- Hangs the moving end of a cable chain under the turning deck of a robot.
- The chain's end bracket lies 16 mm below the deck. It is 64 mm wide, 25 long and 2 thick, with two holes for M6, 36 apart across the chain and 12 before the bracket's end.
- A cable clamp fills the next 12 mm beyond that end, right up to the bracket's level, so nothing may stick out below there.
- The deck is 14 mm thick over the hanger and can be drilled. It is reached from above.
- The chain is fitted to the hanger on a bench, before the deck comes on.
- Pull under 100 N, reversing with every swing. Dry and enclosed.
- 400 a year.

A 16 mm gap and a small pull ask for no more than a block. I saw it from bright flat bar, 50 x 40 mm and 16 thick, so the stock's own faces fill the gap and need no milling.

Because the chain goes on first and the deck later, the block has two pairs of M6 threads. One pair, 36 mm apart, takes the chain's bracket from below. The other, 22 mm apart and 21 mm further along, takes M6 x 25 screws through the deck. These go 11 mm into the block and end inside it, clear of the cable clamp underneath. All four threads run through, which makes them simple to tap. Mild steel holds them well, and blackening is enough inside the closed drum.

The model, in FreeCAD:

```python
"""Chain hanger."""

import FreeCAD as App
import Part
from FreeCAD import Vector

FOOT_T = 22
CHAIN_SIZE = (64, 38)
CHAIN_BEND = 80
CHAIN_END_SCREWS = (36, -12)
HANGER = (50, 40)
HANGER_SCREWS = (22, 9)
DECK_Z = 236

CHAIN_LOW = FOOT_T + CHAIN_SIZE[1] / 2
CHAIN_HIGH = CHAIN_LOW + 2 * CHAIN_BEND
CHAIN_SCREWS, HANGER_SPOTS = ([(side * apart / 2, along) for side in (1, -1)] for apart, along in (CHAIN_END_SCREWS, HANGER_SCREWS))
HANGER_T = DECK_Z - (CHAIN_HIGH + CHAIN_SIZE[1] / 2)

hanger = Part.makeBox(HANGER[0], HANGER[1], HANGER_T, Vector(-HANGER[0] / 2, -HANGER[1] / 2, 0))
# M6 threads right through, at their major diameter
holes = [Part.makeCylinder(6 / 2, HANGER_T + 2, Vector(x, y, -1)) for x, y in CHAIN_SCREWS + HANGER_SPOTS]
hanger = hanger.cut(holes)

result = hanger
Part.show(result)
```
